A robot's battery slides forward onto its plug and must stay there through steps and falls. Design what holds it.

The pack weighs 1.25 kg and is 84 mm wide and 66 mm high. It sticks out 32 mm behind the trunk's back plate. It lies in a sheet tray, 88 mm wide outside, whose sides reach 26 mm up from the pack's underside and end 29 mm behind the plate. From the pack's centre line, the plate has M3 threads at 56 mm on both sides, at mid-height and 20 mm above and below. The mid-height pair also holds the outer hatch, whose screws come in after your part is on. Two foam strips, 10 × 46 mm and 3 mm thick, go between your part and the pack, 25 mm either side of the middle; they want 1 mm of squeeze.

Design for a 10 g jolt, about 125 N rearward. If the robot falls on its back, the hatch should meet your part before the pack. It comes off at every battery change. 40 a year.

A bridge over the pack's end does both jobs: it holds the pack in and leads a blow round it into the plate. One strip of 2 mm 5052-H32, laser-cut and bent four times, makes it without any joint. This alloy takes the 2 mm inside radius well.

The bridge is 54 mm high, enough to back the whole foam. Inside it is 89 mm wide, 2.5 mm clear of the pack and 0.5 mm clear of the tray on each side, and 34 mm deep. That leaves 2 mm behind the pack, so the 3 mm foam is squeezed by 1 mm.

The jolt reaches the bridge through the foam, 19.5 mm from its sides: 62 × 19.5 / 36 = 34 MPa, well below yield. How far a fall dents it is still to be tested.

Each foot has three 3.4 mm holes. The outer two hold the guard, and the middle one lets the hatch's screw through.

The part in CadQuery (millimetres):

```python
"""Battery guard. Bridges the pack's end: it holds the pack on its plug, and leads a fall into the back plate.

Drawn where it stands in the robot: +y is rearward, the back plate's rear face is y = 45, and the pack's centre line is x = 0, z = 116.5.
"""

import cadquery as cq

CLEAR = {2: 2.4, 2.5: 2.9, 3: 3.4, 4: 4.5}  # ISO 273, medium
FRAME_Y, FRAME_T = 41, 4  # the two trunk plates stand this far before and behind the middle
MOUNT_T = 6
WAIST_Z = 76
BATTERY_L = 118
BATTERY_H = 66
TRAY_T = 1.5
BATTERY_Z = WAIST_Z + MOUNT_T + TRAY_T
FOAM_GAP = 2
GUARD_T, GUARD_H, GUARD_HALF, GUARD_INSIDE, GUARD_SCREW_X = 2, 54, 63, 44.5, 56

FOAM_Y = BATTERY_L - FRAME_Y + FOAM_GAP

t, foot, z = GUARD_T, FRAME_Y + FRAME_T, BATTERY_Z + BATTERY_H / 2
root, crown = (GUARD_INSIDE + 2 * t, foot + 2 * t), (GUARD_INSIDE - t, FOAM_Y - t)

guard = (
    cq.Workplane("XY", origin=(0, 0, z - GUARD_H / 2))
    .moveTo(0, FOAM_Y)
    .lineTo(crown[0], FOAM_Y)
    .tangentArcPoint((GUARD_INSIDE, crown[1]), relative=False)
    .lineTo(GUARD_INSIDE, root[1])
    .tangentArcPoint((root[0], foot), relative=False)
    .lineTo(GUARD_HALF, foot)
    .lineTo(GUARD_HALF, foot + t)
    .lineTo(root[0], foot + t)
    .tangentArcPoint((GUARD_INSIDE + t, root[1]), relative=False)
    .lineTo(GUARD_INSIDE + t, crown[1])
    .tangentArcPoint((crown[0], FOAM_Y + t), relative=False)
    .lineTo(0, FOAM_Y + t)
    .mirrorY()
    .extrude(GUARD_H)
)

# Guard screws above and below, hatch threads between them
screws = (
    cq.Workplane("XZ", origin=(0, foot, z))
    .rarray(2 * GUARD_SCREW_X, 20, 2, 3)
    .circle(CLEAR[3] / 2)
    .extrude(-t)
)

result = guard.cut(screws)
```
